The top run of a rubber track sags unless something carries it halfway. This roller does so, turning on a fixed axle. Distances across count from the middle of the track.

- The running face of the track passes 105 mm above the axle. Along its middle it has windows for the sprocket's teeth, 40 mm long and 32 mm wide.
- Two rows of steel horns hang from it, 40 mm deep. Their inner sides are 22 mm from the middle at the root and 36 mm at the tip. The roller runs between them and keeps clear of both. Here the track can run nearly 4 mm off to either side before the sprocket and the idler wheels hold it.
- It turns on two sealed ball bearings, 20 x 47 x 14 mm, side by side about the middle.
- Fixed mud shields of 55 mm diameter start 23.8 mm from the middle at each side.
- The floor of the beam lies 138 mm below the axle.
- Two fixed tubes of 20 mm diameter cross the beam under the roller. Their middles lie 112 mm below the axle, 33 mm ahead of it and 33 mm behind it.
- Load: 2.1 kN, which is the 43 kg top run with a factor of five for jolts. Speed about 65 rpm.
- Mud, stones, rain. 200 a year.

The running face sets the diameter at 210 mm, which clears the tubes by 1.8 mm. The rim is 35 mm wide, which leaves 4.5 mm to the horns at each side. A rim of 38 mm would leave 3 mm. That is too little: when the track runs nearly 4 mm off, its horns would rub on the rim. Between its chamfers the rim is 33 mm wide, which overlaps the windows by only 0.5 mm at each side, and at one side not at all once the track runs off. So the rim can dip into the windows, but over their length of 40 mm a 210 mm roller sinks in by 1.9 mm at most, which the slow track takes as a slight ripple.

Ductile iron stands the jolts and wears slowly against rubber. At 200 a year a plain solid disc is the cheapest casting: no core, one riser, then turning all over. It weighs about 9 kg, which does no harm on a slow machine.

The boss is 134 mm in diameter and 46 mm wide. Its faces end 23 mm from the middle, 0.8 mm from the shields, so that little mud gets in. The horn tips pass 13 mm outside them.

Both bearings press into one 46.98 mm seat from the same side. They stop against a shoulder with a 40 mm hole, and a circlip in a 49.5 mm groove holds them. Seat and groove come from one chucking, so the bearings stand in line.

The part in CadQuery (millimetres):

```python
"""Carrier roller."""

import cadquery as cq

BALL_PRESS = 0.02
LEAD = 1  # lead-in chamfers
ROLLER_D, ROLLER_RIM_W, ROLLER_BOSS_D, ROLLER_W = 210, 35, 134, 46  # the rim leaves 4.5 to the horns at each side
ROLLER_BEARING, ROLLER_CLIP, ROLLER_STOP_D = (20, 47, 14), (49.5, 1.75, 1.85, 4.4), 40  # 6204-2RS
ROLLER_SEAT_D = ROLLER_BEARING[1] - BALL_PRESS


seat = ROLLER_BEARING[2]
rim = cq.Workplane("XY").cylinder(ROLLER_RIM_W, ROLLER_D / 2).edges("%CIRCLE").chamfer(LEAD)
boss = cq.Workplane("XY").cylinder(ROLLER_W, ROLLER_BOSS_D / 2).edges("%CIRCLE").chamfer(LEAD)
groove = cq.Workplane("XY").workplane(offset=seat).circle(ROLLER_CLIP[0] / 2).extrude(ROLLER_CLIP[2])

roller = (
    rim.union(boss)
    .faces(">Z").workplane(origin=(0, 0, 0))
    .cboreHole(ROLLER_STOP_D, ROLLER_SEAT_D, ROLLER_W / 2 + seat)
    .faces(">Z").edges(cq.selectors.RadiusNthSelector(0)).chamfer(LEAD / 2)
    .cut(groove)
)

result = roller
```
